A small camera sits in a hollow drum that tilts under a drone, and this part closes one end of the drum, holds the camera and carries one of the two tilt bearings. Measured from the drum's centre along the tilt axis, the end face lies at 19 mm, with a recess 41 mm across and 2 mm deep and two M2 threads 16.5 mm above and below the axis; the camera's side face is at 9.5 mm, with M2 threads 10 mm behind the axis and 7.5 mm above and below it. The bearing is a 688 (8 × 16 × 5 mm) that slips onto a fixed stub from outside, the camera's cable comes in along the axis, loads stay under 5 N, and 150 are wanted a year.

Putting camera and bearing on the same piece means that, once the stub is off, the camera comes out with the lid for two screws. At 5 N strength is no issue, so I sinter it in PA12 and paint it.

The lid is a 2 mm disc, 40.6 mm across, which drops into the recess with 0.2 mm all round. Two posts, 9.5 mm long, reach in to the camera's face, and M2 screws pass through them from outside.

In the middle a boss 19.6 mm across and 6.2 mm deep holds the bearing in a seat 5 mm deep, against a shoulder of 1.2 mm. A sintered bore is too rough for a bearing, so the seat is milled to 16.05 mm and the outer ring bonded in. Behind it a 14 mm hole stays open for the cable.

The part in OpenSCAD (millimetres):

```openscad
// Ball lid. Carries the camera and the tilt bearing.

$fn = 96;

SIDES = [1, -1];                       // left and right, or upper and lower
BALL_HALF = 19;
LID_R = 20.3;
LID_SCREW = 16.5;
CAMERA_HALF = 9.5;
CAMERA_SCREWS = [10, 7.5];
TILT_BEARING = [8, 16, 5];
BOND_FIT = 0.05;
eps = 0.01;

module hole(d) {
    translate([0, 0, -eps])
        cylinder(d = d, h = BALL_HALF - CAMERA_HALF + 2 * eps);
}

module camera_screws() {
    for (s = SIDES)
        translate([CAMERA_SCREWS[0], s * CAMERA_SCREWS[1], 0])
            children();
}

module lid() {
    difference() {
        union() {
            cylinder(r = LID_R, h = 2);
            cylinder(r = 9.8, h = 6.2);
            camera_screws()
                cylinder(r = 3.2, h = BALL_HALF - CAMERA_HALF);
        }
        camera_screws()
            hole(2.4);
        translate([0, 0, -eps])
            cylinder(d = TILT_BEARING[1] + BOND_FIT, h = TILT_BEARING[2] + eps);
        hole(14);
        for (s = SIDES)
            translate([0, s * LID_SCREW, 0])
                hole(2.4);
    }
}

translate([-BALL_HALF, 0, 0])
    rotate([90, 0, 90])
        lid();
```
